A polished tube stands in the centre of a lamp cluster. Its ends rest in two of these parts, the upper one inverted, under thin formed PC-ABS covers. Datum: the tube's axis, z = 0 at the face on the spacers.

- Six spacers carry it at radius 81, at 15, 75 … 315°, each with an M6 stud 12 mm long.
- The cover's underside is bonded on at z = 19, in a shallow round recess of 178.3 mm.
- Tube: 144 mm outside, 1.5 mm wall, 2.1 kg. Its end stands at z = 6; in the upper part, foam squeezed to 5.5 mm lies between.
- A notch in the tube's end, 7 mm wide and 6 mm high at 90°, is there to stop it turning. An M4 screw with a 7 mm head is to engage it.
- Wires and cooling air pass through the middle: at least 120 mm clear.
- Near mains wiring, so flame-retardant.
- The lamps give UV-C. It reaches the part's side through the lamps' openings in the cover, which is painted against it.
- 100 a year.

The cover is PC-ABS, so I use the same plastic in its V0 grade: solvent cement then joins the two. Left bare, though, PC-ABS chalks and cracks in UV-C, so the part's side and underside get the cover's UV-blocking paint. The cement needs bare plastic, so the two are cemented first and then painted together, with the threads plugged. All the features open from one face, so a ring can be routed from plate in a single set-up and then drilled and tapped.

The ring is 19 mm thick and 178 mm across, a close fit in the cover's recess. A socket of 144.8 mm takes the tube with 0.8 mm of play, 13 mm deep, and its mouth has a 0.5 mm chamfer to help the tube in. The tube stands on a lip 10 mm wide and 6 mm thick, which leaves 124.8 mm for wires and air.

The M6 threads go right through, so the studs engage over their full 12 mm. There is 5.6 mm of plastic inside each hole and 5 mm outside. An M4 thread in the lip at radius 68.5 puts the key screw's head across the tube's wall, in the notch.

CAD program (build123d, mm):

```python
"""Column seat."""

from build123d import *

REAR = 90
EDGE_BREAK = 0.5
RING_H = 55
RING_LAND = 2
SPACERS = range(15, 360, 60)
SPACER_CIRCLE_R = 81
SPACER_L = 30
COLUMN_D = 144
COLUMN_PLAY = 0.8
SEAT_OUTSIDE_D = 178
SEAT_DEPTH = 15
SEAT_LIP = 10
KEY_AT = (REAR, 68.5)
HOLDER_PLATE_T = 5
RING_LIFT = 1  # the plate that the spacers stand on is so far out of the cover: spills drain out under the rim
REBATE = HOLDER_PLATE_T - RING_LIFT
ON_FLOOR = (Align.CENTER, Align.CENTER, Align.MIN)


def around(angle, radius=0, z=0, along=0):
    """A place at an angle about the tower's axis, with x pointing outward."""
    return Rot(0, 0, angle) * Pos(radius, along, z)


def flat(places):
    return [(p.position.X, p.position.Y) for p in places]


SPACER_SPOTS = flat(around(a, SPACER_CIRCLE_R) for a in SPACERS)
SEAT_D = COLUMN_D + COLUMN_PLAY
SEAT_Z = RING_H - SEAT_DEPTH
SEAT_FOOT_Z = REBATE + SPACER_L
SEAT_T = RING_H - RING_LAND - SEAT_FOOT_Z
SEAT_FLOOR = SEAT_Z - SEAT_FOOT_Z

with BuildPart() as seat:  # cemented into the cover bare, then painted with it against the UV-C
    Cylinder(SEAT_OUTSIDE_D / 2, SEAT_T, align=ON_FLOOR)
    with Locations((0, 0, SEAT_T)):
        CounterBoreHole(SEAT_D / 2 - SEAT_LIP, SEAT_D / 2, SEAT_T - SEAT_FLOOR)
    chamfer([e for e in seat.edges().group_by(Axis.Z)[-1] if abs(e.radius - SEAT_D / 2) < 0.01], EDGE_BREAK)
    with Locations(*SPACER_SPOTS):
        Hole(6 / 2)  # M6
    with Locations(around(*KEY_AT)):
        Hole(4 / 2)  # M4

result = seat.part
```
